- Gives one jaw of a prosthetic gripper its outer shape and covers its steel lever. The grip force runs through the lever.
- Datum: the jaw's pivot, with x toward the fingertip and y away from the gripper's middle.
- Lever: 4 mm thick, hub 14 across on a 6 mm post, and an eye 8.4 across at (55, -4). It is put in from the middle side and bonded.
- Finger: 14 thick, swinging on a 4 mm pin through that eye.
- A parallel link turns on a post at (17, -11); its eye is 9.6 across.
- The drive nut passes at y = -12.2.
- Chassis plates lie 14.5 above and below the lever's mid-plane.
- Knocks and dust in daily use. 20 a year, the same piece for both jaws.

Since steel carries the grip, this part needs shape rather than strength. PA12 sintered from powder gives the rounded body and its inner slots in one piece.

It is 28 mm high at the pivot, 0.5 clear of each plate. A 4.2 mm slot, open toward the middle, takes the lever; about 5 mm of plastic closes it outside the hub. At the finger end a 14.6 mm gap leaves a cheek on each side, and the pin passes both cheeks in 4.1 mm holes. The pivot hole is 6.4, so the post bears in the lever and not in plastic.

The inner edge runs at y = -11.3, 0.9 clear of the nut. Beside the link's post it steps back to -4.8, which clears the link's eye by 1.4. Top and bottom are alike, so the piece turned over makes the second jaw.

The model, in build123d:

```python
"""Jaw shell. The origin lies on the gripper's middle line, so the jaw's pivot is at (45, 23); z = 0 is the lever's mid-plane."""

import math
from build123d import *

DRILL_POINT = 0.3  # a 118 degree point, per diameter
JAW_PIVOT = (45, 23)
JAW_REACH = (55, -4)
POST_D = 6
KNUCKLE_PIN_D = 4
LEVER_T = 4
LEVER_HUB_D = 14
LEVER_EYE_D = 8.4
JAW_ROWS = [(31, 5, 35.3, -14, 14, 5), (60, 5, 35.8, -14, 14, 4.5), (85, 4, 32.5, -13.5, 13.5, 4), (110, 3, 26, -11.5, 11.5, 3.5)]
JAW_PLAN = [(33.6, 11.7, 11.2), (53, 11.7, 6), (58, 18.2, 2), (68, 18.2, 30), (88, 13.5, 40), (107.5, 11.5, 7), (107.5, 36.5, 12), (33.6, 36.5, 12)]
FINGER_T = 14
ADD, CUT, KEEP = Mode.ADD, Mode.SUBTRACT, Mode.INTERSECT


def level(z, up=1):
    """The plane at height z; looking down, its y is reversed."""
    return Plane((0, 0, z), x_dir=(1, 0, 0), z_dir=(0, 0, up))


def polar(r, angle):
    return r * math.cos(math.radians(angle)), r * math.sin(math.radians(angle))


def path(corners, closed=True):
    """Edges through corners (x, y); a third number rounds that corner, a negative one chamfers it."""
    points, stops = [Vector(c[0], c[1]) for c in corners], []
    for k, (c, p) in enumerate(zip(corners, points)):
        size = c[2] if len(c) > 2 else 0
        if not size:
            stops.append((p, None, p))
            continue
        back, on = (points[k - 1] - p).normalized(), (points[(k + 1) % len(points)] - p).normalized()
        half = math.acos(back.dot(on)) / 2
        leg = size / math.tan(half) if size > 0 else -size
        stops.append((p + back * leg, p + (back + on).normalized() * (size / math.sin(half) - size) if size > 0 else None, p + on * leg))
    edges = []
    for k, (a, mid, b) in enumerate(stops):
        if (a - b).length > 1e-6:
            edges.append(Edge.make_three_point_arc(a, mid, b) if mid is not None else Edge.make_line(a, b))
        to = stops[(k + 1) % len(stops)][0]
        if (closed or k < len(stops) - 1) and (to - b).length > 1e-6:
            edges.append(Edge.make_line(b, to))
    return edges


def outline(corners):
    face = Face(Wire(path(corners)))
    return face if face.normal_at().Z > 0 else -face


def oblong(x0, x1, y0, y1, r=0):
    return outline([(x0, y0, r), (x1, y0, r), (x1, y1, r), (x0, y1, r)])


def prism(faces, plane, depth, mode=ADD):
    """Extrudes a sketch, or several, from plane."""
    for face in faces if isinstance(faces, list) else [faces]:
        extrude(plane * face, amount=abs(depth), dir=plane.z_dir * math.copysign(1, depth), mode=mode)


def layer(faces, low, high, mode=ADD):
    prism(faces, level(low), high - low, mode)


def lathe_section(profile):
    """The half section of a profile given as (diameter, z) corners."""
    return outline([(c[0] / 2, *c[1:]) for c in profile])


def holes(plane, spots, profile):
    """Cuts the same hole, given as (diameter, depth) corners from its mouth down, at each spot of a face."""
    shape = [(0, -profile[0][1]), *((d, -depth) for d, depth in profile)] + [(0, -profile[-1][1])] * bool(profile[-1][0])
    one = Solid.revolve(Plane.XZ * lathe_section(shape), 360, Axis.Z)
    add([one.moved(plane.location * Location((x, y, 0))) for x, y in spots], mode=CUT)


def drilled(plane, spots, d, depth, blind=False):
    holes(plane, spots, [(d, 0), (d, depth)] + [(0, depth + DRILL_POINT * d)] * blind)


def smooth_rows(rows, count):
    """count rows at even steps, on curves that pass through the given ones and never overshoot them."""
    steps = [math.hypot(b[0] - a[0], max(abs(v - u) for u, v in zip(a[1:5], b[1:5]))) for a, b in zip(rows, rows[1:])]
    rates = [[(v - u) / h for u, v in zip(a, b)] for a, b, h in zip(rows, rows[1:], steps)]
    slopes = [rates[0], *([2 * p * q / (p + q) if p * q > 0 else 0 for p, q in zip(a, b)] for a, b in zip(rates, rates[1:])), rates[-1]]
    out = []
    for i in range(count):
        s, k = i * sum(steps) / (count - 1), 0
        while k < len(steps) - 1 and s > steps[k]:
            s, k = s - steps[k], k + 1
        t, h = s / steps[k], steps[k]
        out.append([(1 + 2 * t) * (1 - t) ** 2 * a + t * (1 - t) ** 2 * h * p + t * t * (3 - 2 * t) * b + t * t * (t - 1) * h * q
                    for a, b, p, q in zip(rows[k], rows[k + 1], slopes[k], slopes[k + 1])])
    return out


def full_round(angle, n):
    """A point of a unit superellipse: n is 2 for a circle, 3 for a full section, 6 for nearly a square."""
    c, s = polar(1, angle)
    r = (abs(c) ** n + abs(s) ** n) ** (-1 / n)
    return r * c, r * s


def sculpted(rows, wall=0, count=16):
    """A smooth solid along x through rows (x, y0, y1, z0, z1, n); with wall, the room inside it, which runs 1 past both ends."""
    rows, wires = smooth_rows(rows, count), []
    for k, (x, y0, y1, z0, z1, n) in enumerate(rows):
        a, b = rows[max(k - 1, 0)], rows[min(k + 1, count - 1)]
        y0, y1, z0, z1 = (v + sign * wall * math.hypot(1, (b[i] - a[i]) / (b[0] - a[0])) for i, (v, sign) in enumerate(zip((y0, y1, z0, z1), (1, -1, 1, -1)), 1))
        x += bool(wall) * ((k == count - 1) - (k == 0))
        points = [Vector(x, (y0 + y1 + u * (y1 - y0)) / 2, (z0 + z1 + v * (z1 - z0)) / 2) for u, v in (full_round(-67.5 + 22.5 * i, n) for i in range(16))]
        wires.append(Wire([Edge.make_spline(points, periodic=True, parameters=list(range(17)))]))
    return Solid.make_loft(wires)


KNUCKLE = JAW_PIVOT[0] + JAW_REACH[0], JAW_PIVOT[1] + JAW_REACH[1]

(ax, ay), (bx, by) = JAW_PIVOT, KNUCKLE
with BuildPart() as jaw:
    add(sculpted(JAW_ROWS, count=8))
    layer(outline(JAW_PLAN), -20, 20, KEEP)
    layer(outline([(20, 0), (20, ay + LEVER_HUB_D / 2 + 0.2), (ax + 1, ay + LEVER_HUB_D / 2 + 0.2), (bx, by + LEVER_EYE_D / 2 + 0.2), (bx, 0)]), -LEVER_T / 2 - 0.1, LEVER_T / 2 + 0.1, CUT)
    layer(oblong(bx - 8, 120, 0, 40), -FINGER_T / 2 - 0.3, FINGER_T / 2 + 0.3, CUT)
    drilled(level(20), [JAW_PIVOT], POST_D + 0.4, 40)
    drilled(level(20), [KNUCKLE], KNUCKLE_PIN_D + 0.1, 40)

result = jaw.part
```
